The sealed switchgear cabinet of a mobile machine gives off 55 W and may warm by no more than 20 K; its walls shed 1.8 W/K. The switchgear sits on an upright 8 mm steel plate whose bare back looks out through an opening in the cabinet. Cool that back within a space 185 mm wide, 165 mm high and 45 mm deep, measured from the plate, beside a hydraulic pump. A cooler fan nearby keeps the air moving, and the air carries concrete dust. The plate can take M4 threads wherever they are needed. One per machine, 150 a year.

For 20 K the cabinet has to shed 55 / 20 = 2.75 W/K, so about 1 W/K must leave through the plate's back. Finned aluminium does this without an opening for dust.

At 150 a year, lengths of 160 mm are sawn from an extruded profile, drilled and anodised black. The profile is 179 mm wide and 40 mm deep: a 10 mm base with 17 fins, 30 mm high. They taper from 3 to 2 mm, stand 11 mm apart and run upright, so that warm air can also rise between them.

The surface is about 0.19 m². At some 10 W/m²K in the draught it sheds 1.9 W/K; with the walls that makes 3.7 W/K and a rise of about 15 K, to be tested.

Four 4.5 mm holes lie midway between fins, where the 8 mm gap just takes a 7 mm screw head.

The model, in CadQuery:

```python
"""Heat sink. Bedded in thermal paste on the bare gear plate. In the fan's draught the sealed cabinet sheds about 3.7 W/K: 55 W warm it by 15 K."""

import cadquery as cq

CLEAR = {3: 3.4, 4: 4.5, 5: 5.5, 6: 6.6, 8: 9, 10: 11, 12: 13.5, 16: 17.5}
SINK_L = 160
SINK_BASE = 10
FIN_COUNT, FIN_PITCH, FIN_H, FIN_ROOT, FIN_TIP = 17, 11, 30, 3, 2
SINK_W = (FIN_COUNT - 1) * FIN_PITCH + FIN_ROOT
SINK_SCREWS = [(k * FIN_PITCH, z) for k in (-5.5, 5.5) for z in (-45, 45)]


def fin(x):
    return [
        (x - FIN_ROOT / 2, SINK_BASE),
        (x - FIN_TIP / 2, SINK_BASE + FIN_H),
        (x + FIN_TIP / 2, SINK_BASE + FIN_H),
        (x + FIN_ROOT / 2, SINK_BASE),
    ]


fins = [point for k in range(FIN_COUNT) for point in fin((k - (FIN_COUNT - 1) / 2) * FIN_PITCH)]

sink = (
    cq.Workplane("XY")
    .polyline([(-SINK_W / 2, 0), *fins, (SINK_W / 2, 0)])
    .close()
    .extrude(SINK_L / 2, both=True)
)

screws = (
    cq.Workplane("XZ", origin=(0, SINK_BASE, 0))
    .pushPoints(SINK_SCREWS)
    .circle(CLEAR[4] / 2)
    .extrude(SINK_BASE)
)

result = sink.cut(screws)
```
